At the foot of a model sailboat's keel hangs a streamlined weight, and this piece is its shell behind the nose. Measured from the nose's tip along the axis, the nose piece covers the first 35 mm and joins through a round key, 26 mm across, that enters 4 mm. The fin is a 60 × 7.4 mm foil with its leading edge at 70 mm, and its foot ends 8 mm above the axis. A row of spars, 16 × 4 mm, comes down through it, centred at 90 mm, and ends 15 mm below the axis. The shell must hold 561 g of potted shot, 87.5 cm³, poured in from the front with the tail down. It should stay within 45 mm across and 240 mm overall, with low drag. Lifting the boat jerks it with 25 N. It is always under water. Yearly need: 60.

The volume of the shot sets the size. The body is 180 mm long and 38 mm across at its thickest, 80 mm behind the tip, and then runs out to a fine tail. A 1.6 mm wall is enough, because the potted ballast sets solid and backs it. The hollow runs back to 197 mm behind the tip.

The fin's foot sits in a pocket of its own section with 0.15 mm for glue. A block inside the shell closes the pocket below, and only a slot for the spars goes through. They stand in the ballast and are potted with it, so the 25 N jerk goes from the ballast into the spars and not through the shell.

I print it in PLA, standing on its mouth with the tail up. The block's forward face slopes at 45 degrees so that it grows without support. The mouth has a seat 4 mm deep for the key.

CAD program (build123d, mm):

```python
"""Bulb body. The origin is on the bulb's axis: x is the keel's, forward from the fin's leading edge, so the nose's tip is at x = 70; z is up.

FIN_HEAD, FIN_FOOT and BULB_Z are heights along the fin from the boat's deck.
"""

from build123d import *

GLUE = 0.15
CHORD, FIN_T, FIN_HALF, FIN_HEAD = 60, 7.4, 174, 8  # 12.3% section
SPAR = 4
SPAR_X = -20
FIN_FOOT = FIN_HEAD - 2 * FIN_HALF
BULB_X, BULB_Z, BULB_WALL = 70, -348, 1.6  # tip of the nose
BULB = ((0, 0), (4, 5.4), (14, 10.4), (28, 14.5), (42, 17), (60, 18.6), (80, 19), (105, 18.1), (135, 15.1), (165, 10.4), (195, 5), (215, 1.2))  # behind the tip, radius
BULB_SEAM = 35
HOLLOW_END = 197
KEY_R = 13
KEY_L = 8
UP = (Align.CENTER, Align.CENTER, Align.MIN)


def faired(rows, x):
    """The row at x, on smooth curves through the rows that never overshoot them."""
    rates = [[(v - u) / (b[0] - a[0]) for u, v in zip(a, b)] for a, b in zip(rows, rows[1:])]
    slopes = [rates[0], *([2 * p * q / (p + q) if p * q > 0 else 0 for p, q in zip(a, b)] for a, b in zip(rates, rates[1:])), rates[-1]]
    k = min(max(sum(row[0] <= x for row in rows) - 1, 0), len(rows) - 2)
    h = rows[k + 1][0] - rows[k][0]
    t = (x - rows[k][0]) / h
    return [(1 + 2 * t) * (1 - t) ** 2 * a + t * (1 - t) ** 2 * h * p + t * t * (3 - 2 * t) * b + t * t * (t - 1) * h * q for a, b, p, q in zip(rows[k], rows[k + 1], slopes[k], slopes[k + 1])]


def foil(chord, thick, grow=0.0, nose=0.0, tail=0.9):
    """A four-digit NACA section with a blunt tail, nose toward +x, grown by a gap or a wall."""
    def half(t):
        s = t * t
        return Vector(nose - chord * s, 5 * thick * (0.2969 * t - 0.126 * s - 0.3516 * s**2 + 0.2843 * s**3 - 0.1036 * s**4) + s**2 * tail / 2)

    side = [half(k / 10) + (half(k / 10 + 0.001) - half(k / 10 - 0.001)).normalized().cross(Vector(0, 0, 1)) * grow for k in range(1, 11)]
    side[-1] -= Vector(grow, 0)
    port = [Vector(nose + grow, 0), *side]
    starboard = [Vector(p.X, -p.Y) for p in port[::-1]]
    across, aft, steps = Vector(0, side[0].Y), (port[-1] - port[-2]) * 1.05, list(range(len(port)))
    return Face(Wire([Edge.make_spline(port, [across, aft], parameters=steps, scale=False), Edge.make_line(port[-1], starboard[0]),
                      Edge.make_spline(starboard, [Vector(-aft.X, aft.Y), across], parameters=steps, scale=False)]))


def bulb_body(start, end, inset=0.0):
    """The bulb between two places behind its tip, in the keel's x, about its own axis."""
    places = [start, *(s for s, _ in BULB if start + 3 < s < end - 3), end]
    points = [(BULB_X - s, faired(BULB, s)[1] - inset) for s in places]
    with BuildPart() as body:
        with BuildSketch():
            with BuildLine():
                Spline(*points, tangents=None if start else [(0, 1), (-1, 0.13)])
                Polyline(points[-1], (BULB_X - end, 0), (BULB_X - start, 0), *(points[:1] if start else []))
            make_face()
        revolve(axis=Axis.X)
    return body.part


def fin_saddle():
    """The block in the bulb that seats the fin's foot."""
    floor = FIN_FOOT - BULB_Z - BULB_WALL
    with BuildPart() as saddle:
        with BuildSketch(Plane.XZ):
            Polygon((2, floor), (16, floor + 14), (-CHORD - 2, floor + 14), (-CHORD - 2, floor), align=None)
        extrude(amount=FIN_T / 2 + BULB_WALL, both=True)
    return saddle.part


seam, tail = BULB_X - BULB_SEAM, BULB[-1][0]
with BuildPart() as bulb:
    add(bulb_body(BULB_SEAM, tail))
    add(bulb_body(BULB_SEAM + KEY_L / 2, HOLLOW_END, BULB_WALL) - fin_saddle(), mode=Mode.SUBTRACT)
    with BuildSketch(Plane.YZ.offset(seam)):
        Circle(KEY_R + GLUE)
    extrude(amount=-KEY_L / 2, mode=Mode.SUBTRACT)
    extrude(Pos(0, 0, FIN_FOOT - BULB_Z) * foil(CHORD, FIN_T, GLUE), amount=20, mode=Mode.SUBTRACT)
    with Locations((SPAR_X, 0, 0)):
        Box(4 * SPAR + 2 * GLUE, SPAR + 2 * GLUE, 10, align=UP, mode=Mode.SUBTRACT)

result = bulb.part
```
